A camera head tilts by hand between two fixed eyes on a mast. You're designing the bar that turns in them and carries the head. Datum: the tilt axis, at mid-length.

The eyes' inner faces are 69 mm either side. Shoulder screws, 10 mm across with M8 threads 13 long, come through the eyes, and their shoulders end 0.9 mm inside the bar's end faces. Each eye also has an arc groove, 9.5 mm below the axis and 4.8 wide, where a 4 mm pin fixed to the bar ends the tilt at 45 degrees; the pins are 12 long and stand out 4. The head's flat seat is 11 above the axis, with M4 inserts 40 either side, for M4 x 20 cap screws from below that should enter them by 7. If the head snags, the stops take 7.5 N m. Hosed down; 20 a year.

Two ends that must run true on one axis make this a turned part: 6061 bar, 28 mm across and 138 long, anodised black.

The diameter comes from the end faces. Each holds a 10 mm recess, 0.9 deep, for the screw's shoulder, then an M8 thread 15 deep. Below it, at 9.5 mm, is a tight hole for the 4 mm stop pin, 8 deep. With 28 mm there are 2.5 mm of metal both between pin and recess and, behind the 1 mm end bevel, between pin and rim. At the stops 7.5 N m over 9.5 mm is 790 N, or 395 N a pin: 31 MPa in shear.

A flat milled 11 mm above the axis takes the head's seat along the whole length. The two M4 screws come up from below in 8 mm counterbores, deep enough to leave 13 mm under their heads. A 20 mm screw then enters its insert by 7, and the heads vanish in the bar.

CAD program (CadQuery, mm):

```python
"""Crossbar. The tilt axis runs along z, and the head sits on the +x side: as mounted, OUT points up and IN down."""

import cadquery as cq

SIDES = (-1, 1)
UP = (0, 0, 1)
IN = (-1, 0, 0)
PITCH = {3: 0.5, 4: 0.7, 5: 0.8, 6: 1, 8: 1.25, 10: 1.5, 12: 1.5, 20: 1.5}
CLEAR = {3: 3.4, 4: 4.5, 5: 5.5, 6: 6.6, 8: 9}
PRESS = 0.02
MAST_X = 76
EYE_W = 14
BAR_D = 28
BAR_FLAT = 11
PIVOT_D = 10
PIVOT_M = 8
PIVOT_L = 16
PIVOT_THREAD = 13
SPRING_GAP = 0.8
SHIM_T = 0.3
STOP_D = 4
STOP_R = 9.5
STOP_OUT = 4
HEAD_SCREW_X = 40
HEAD_SCREW_GRIP = 13
BAR_HALF = MAST_X - EYE_W / 2


def drill_depth(m, depth):
    return round(depth + 1.5 * PITCH[m] + 0.3, 1)


def tap_drill(m):
    return {8: 6.8}.get(m, m - PITCH[m])


def tapped(m, depth, mouth, point=0.6):
    """Cutter for a blind thread down from z = mouth, with the tap drill's hole under it. point: the height of its cone over its radius."""
    core, deep = tap_drill(m) / 2, drill_depth(m, depth)
    return (
        cq.Workplane("XZ", origin=(0, 0, mouth))
        .polyline([(0, 1), (m / 2, 1), (m / 2, -depth), (core, -depth), (core, -deep), (0, -deep - point * core)])
        .close()
        .revolve(360, (0, 0, 0), (0, 1, 0))
    )


PIVOT_SUNK = PIVOT_L - EYE_W - SPRING_GAP - SHIM_T
STOP_IN, HEAD_BORE_D = 12 - STOP_OUT, 8

bar = cq.Workplane("XY").circle(BAR_D / 2).extrude(BAR_HALF, both=True).edges("%CIRCLE").chamfer(1)
bar = bar.cut(
    cq.Workplane("XY", origin=(BAR_FLAT, 0, 0)).box(BAR_D, 2 * BAR_D, 3 * BAR_HALF, centered=(False, True, True))
)

# pivot thread, pivot seat and stop pin hole, the same at both ends
thread = tapped(PIVOT_M, PIVOT_THREAD + 2, BAR_HALF - PIVOT_SUNK)
seat = cq.Workplane("XY", origin=(0, 0, BAR_HALF)).circle(PIVOT_D / 2).extrude(-PIVOT_SUNK)
stop = cq.Workplane("XY", origin=(-STOP_R, 0, BAR_HALF)).circle((STOP_D - PRESS) / 2).extrude(-STOP_IN)
for cutter in (thread, seat, stop):
    bar = bar.cut(cutter).cut(cutter.mirror("XY"))

# head screws, from the back of the bar
back = cq.Workplane(cq.Plane(origin=(-BAR_D / 2, 0, 0), xDir=UP, normal=IN))
result = (
    bar.copyWorkplane(back)
    .pushPoints([(s * HEAD_SCREW_X, 0) for s in SIDES])
    .cboreHole(CLEAR[4], HEAD_BORE_D, BAR_D / 2 + BAR_FLAT - HEAD_SCREW_GRIP)
)
```
